A hard-chromed rod, 9.96 mm across, slides 40 mm and swings 270 degrees at the front of an air cylinder. This part guides it and turns with it in a 6801 ball bearing (12 x 21 x 5 mm), whose front face is z = 0. Ahead of the bearing there is room 19.4 mm across and 4.5 mm long; behind it, a 17 mm bore. The part also carries a soft damping ring, 12 mm long, whose free end must lie at z = 26. The ring's foot is 15 mm across. Inside, it has a bead 11.6 mm across and 1.35 mm long, then a 12.6 mm bore to a depth of 2.1 mm. The piston strikes the ring with up to 410 N, toward the bearing. The rod's side load is about 20 N. It runs greased, in air at up to 8 bar. 1,500 are needed a year.

A chromed rod that slides under a light side load suits a plain bearing, so I turn the sleeve from phosphor bronze. The 10 mm bore is 18.6 mm long and sees only 20 / (10 x 18.6) = 0.11 MPa. Bore and bearing seat are cut in one chucking, so that they run true.

The seat is 12.01 mm, a light press in the bearing. Behind it a 14.4 mm shoulder passes the blow to the inner ring at 410 / 29 mm² = 14 MPa, with both chamfers taken off. A circlip groove in front, 11.5 mm across, leaves 0.75 mm of wall, but the blow does not pass through it.

At z = 14 a 15.8 mm collar backs the damping ring's whole foot. The 12.6 mm spigot behind it has an 11.8 mm neck, where the ring's bead snaps in.

The part in FreeCAD (millimetres):

```python
"""Guide sleeve.

Here z = 0 is the sleeve's front end, 2.5 mm ahead of the bearing's front face, and z points to the rear.
The values named _AT count from a plane 8 mm ahead of that face.
"""

import math
import FreeCAD as App
import Part
from FreeCAD import Vector

BORE = 16
STROKE = 40
EDGE = 0.3  # broken edges and lead-ins
SEAT = 0.01  # interference of a ball bearing's tight seat
SMALL_BEARING = (12, 21, 5)  # 6801
BEARING_W = SMALL_BEARING[2]
CIRCLIP_SLOT = 1.1
CIRCLIP_GROOVES = {12: 11.5, 15: 15.7}
FRONT_BEARING_AT = 8
ROD_D = 10
PISTON_AT = 63
PISTON_L = 18
DAMPER_L = 12
DAMPER_SPIGOT = 12.6
DAMPER_SPIGOT_L = 2.1
DAMPER_NECK = (11.8, 1.5)  # the ring's bead snaps in behind the spigot's end
FRONT_STOP_AT = PISTON_AT - PISTON_L / 2 - STROKE / 2
SLEEVE_AT, SLEEVE_D = 5.5, 14.4
SLEEVE_COLLAR = (15.8, 2)  # backs the whole foot of the damping ring
SLEEVE_L = FRONT_STOP_AT - DAMPER_L - SLEEVE_AT


def broken(rows):
    """An outline with its chamfers cut: rows of (diameter, z)."""
    out = []
    for k, (d, z, *size) in enumerate(rows):
        for near in (rows[k - 1], rows[(k + 1) % len(rows)]) if size else ():
            share = size[0] / math.hypot((near[0] - d) / 2, near[1] - z)
            out.append((d + (near[0] - d) * share, z + (near[1] - z) * share))
        if not size:
            out.append((d, z))
    return out


def section(outside, inside=()):
    """Half section of a turned piece; both outlines run from front to rear."""
    points = [Vector(d / 2, 0, z) for d, z in broken([*outside, *inside[::-1]])]
    return Part.Face(Part.makePolygon(points + points[:1]))


def band(inner, outer, z0, z1):
    """Half section of a plain ring or groove."""
    return section([(outer, z0), (outer, z1)], [(inner, z0), (inner, z1)])


def turned(half):
    """The solid that a half section sweeps around the z axis."""
    return half.revolve(Vector(0, 0, 0), Vector(0, 0, 1), 360)


SLEEVE_SHOULDER = FRONT_BEARING_AT + BEARING_W - SLEEVE_AT
SLEEVE_CLIP = FRONT_BEARING_AT - SLEEVE_AT
SLEEVE_OUTSIDE = [(SMALL_BEARING[0] + SEAT, 0, EDGE), (SMALL_BEARING[0] + SEAT, SLEEVE_SHOULDER), (SLEEVE_D, SLEEVE_SHOULDER, 0.2),
                  (SLEEVE_D, SLEEVE_L - SLEEVE_COLLAR[1]), (SLEEVE_COLLAR[0], SLEEVE_L - SLEEVE_COLLAR[1], 0.2),
                  (SLEEVE_COLLAR[0], SLEEVE_L, 0.2), (DAMPER_SPIGOT, SLEEVE_L), (DAMPER_SPIGOT, SLEEVE_L + DAMPER_SPIGOT_L, 0.2)]
SLEEVE_INSIDE = [(ROD_D, 0, EDGE), (ROD_D, SLEEVE_L + DAMPER_SPIGOT_L, EDGE)]

sleeve = turned(section(SLEEVE_OUTSIDE, SLEEVE_INSIDE))
sleeve = sleeve.cut(turned(band(CIRCLIP_GROOVES[12], SLEEVE_D, SLEEVE_CLIP - CIRCLIP_SLOT, SLEEVE_CLIP)))
sleeve = sleeve.cut(turned(band(DAMPER_NECK[0], BORE, SLEEVE_L, SLEEVE_L + DAMPER_NECK[1])))

result = sleeve.removeSplitter()
Part.show(result)
```
